This end piece closes a rock-cutting drum and carries fourteen pick holders, and part of two more that straddle the seam. Heights are from its lower end.

- Drum: welded on at 51 mm, 234.15 mm across, tapering inward by 5 degrees a side; bore 194 mm, 26 mm deep.
- Holder feet: 56 mm (tangential) x 44 mm, bearing at toe and heel. All are alike, and the picks' angle depends on their seating.
- Seat centres as azimuth/radial/height/tilt, each also 27.2 mm counter-clockwise from above: -45/109/39/12, 120/108/37/19, -85/105/28/24, 80/103/24/30, -129/99/20/38, 40/99/21/48, -173/86/12/50, -4/92/14/62, 142/88/10/71, -56/72/8/74, 84/63/7/81, -124/56/7/86, -3/34/7/86, 95/5/6/82.
- Each seat faces outward, tilted down by its last number and turned 13 degrees counter-clockwise.
- Plunging load 80 kN; 100 a year.

Fourteen holders and part of two more are welded here, so the nose is S355, turned from a slice of bar. It stays solid: plunging goes straight through it, and the seats can be sunk without thinning a wall.

The outside carries on the drum's taper and ends in a 40 mm radius. On top, a 193.7 mm spigot, 25 mm long, centres the nose in the drum's bore and backs the root of the seam.

A turned surface can't give every pick its angle, since the holders lean by anything from 12 to 86 degrees. Each therefore gets its own flat seat, 56 x 44 mm, sunk into the nose. Toe and heel stand on the flat, and one kind of holder serves everywhere.

The seats are ball milled in one set-up, which keeps their positions true to each other. They run out with the 10 mm radius of the cutter and have no undercuts.

The model, in FreeCAD:

```python
"""Drum nose. Each holder stands with toe and heel on a flat seat, sunk so far that its pick meets the rock at the angle of the others. The seats run out with the radius of a ball mill."""

from math import radians, sqrt, tan
import FreeCAD as App
import Part
from FreeCAD import Vector

HEAD_L = 400
CUT_D = 450
LEAD = 2
SLIP = 0.15  # play of a spigot
DRUM_D, DRUM_STRAIGHT, DRUM_L, TAPER, NOSE_R = 245, 187, 249, 5, 40  # the nose is welded on, so that the drum can be bored from below
NOSE_SPIGOT_D, NOSE_SPIGOT_H, NOSE_Z, SEAT_R, ROOT_GAP = 194, 25, 100, 10, 0.1
TIP_R = 3
HOLDER_W = 44
FOOT_L = 56
FOOT_BEVEL = 10  # all round, and filled by the weld
TRAIL = 13  # how far round the drum's wall the middle of the foot trails the tip
NOSE_TIPS = (  # azimuth, radius, height (from NOSE_Z below the nose's lower end) and downward tilt of each tip, at most 23 from the next and with room to weld round each holder
    (-45, 211, 117, 12), (120, 206, 103, 19), (-85, 200, 86, 24), (80, 193, 72, 30), (-129, 181, 56, 38), (40, 169, 44, 48), (-173, 153, 32, 50),
    (-4, 141, 22, 62), (142, 122, 12, 71), (-56, 101, 8, 74), (84, 79, 4, 81), (-124, 63, 3, 86), (-3, 41, 3, 86), (95, 19, 3, 82))
REACH = (CUT_D - DRUM_D) / 2  # of a tip over the drum's wall
SADDLE_H = DRUM_D / 2 - sqrt((DRUM_D / 2) ** 2 - (FOOT_L / 2 - FOOT_BEVEL) ** 2)  # of the hollow under a holder, between its toe and heel
NOSE_H = HEAD_L - DRUM_L - NOSE_Z
SEAM_D = DRUM_D - 2 * (DRUM_L - DRUM_STRAIGHT) * tan(radians(TAPER))
NOSE_CORNER_R = SEAM_D / 2 - NOSE_H * tan(radians(TAPER))


def move(x, y, z):
    return App.Placement(Vector(x, y, z), App.Rotation())


def turn(axis, angle):
    return App.Placement(Vector(0, 0, 0), App.Rotation(axis, angle))


def make_nose_blank():
    spigot_r = NOSE_SPIGOT_D / 2 - SLIP
    top = NOSE_H + NOSE_SPIGOT_H
    body = Part.makeCone(NOSE_CORNER_R, SEAM_D / 2, NOSE_H)
    lower_edge = min(body.Edges, key=lambda edge: edge.CenterOfMass.z)
    body = body.makeFillet(NOSE_R, [lower_edge])
    spigot = Part.makeCylinder(spigot_r, NOSE_SPIGOT_H - LEAD, Vector(0, 0, NOSE_H))
    lead = Part.makeCone(spigot_r, spigot_r - LEAD, LEAD, Vector(0, 0, top - LEAD))
    return body.fuse(spigot).fuse(lead).removeSplitter()


def nose_seats():
    """The middle of each seat, from the end of the nose."""
    y_axis, z_axis = Vector(0, 1, 0), Vector(0, 0, 1)
    from_tip = move(0, 0, TIP_R - CUT_D / 2) * turn(y_axis, TRAIL) * move(0, 0, DRUM_D / 2 - SADDLE_H - ROOT_GAP)
    return [
        turn(z_axis, azimuth) * move(r, 0, z - NOSE_Z) * turn(y_axis, 90 + tilt) * turn(z_axis, 90) * from_tip
        for azimuth, r, z, tilt in NOSE_TIPS
    ]


def seat_cutter(seat):
    """The space swept by the ball mill, from the seat out past the end of the nose."""
    outline = Part.makePlane(FOOT_L, HOLDER_W, Vector(-FOOT_L / 2, -HOLDER_W / 2, SEAT_R))
    outline.Placement = seat
    core = outline.extrude(Vector(0, 0, -REACH))
    return core.makeOffsetShape(SEAT_R, 0.0001, inter=True)


nose = make_nose_blank()
for seat in nose_seats():
    nose = nose.cut(seat_cutter(seat))

result = nose.removeSplitter()
Part.show(result)
```
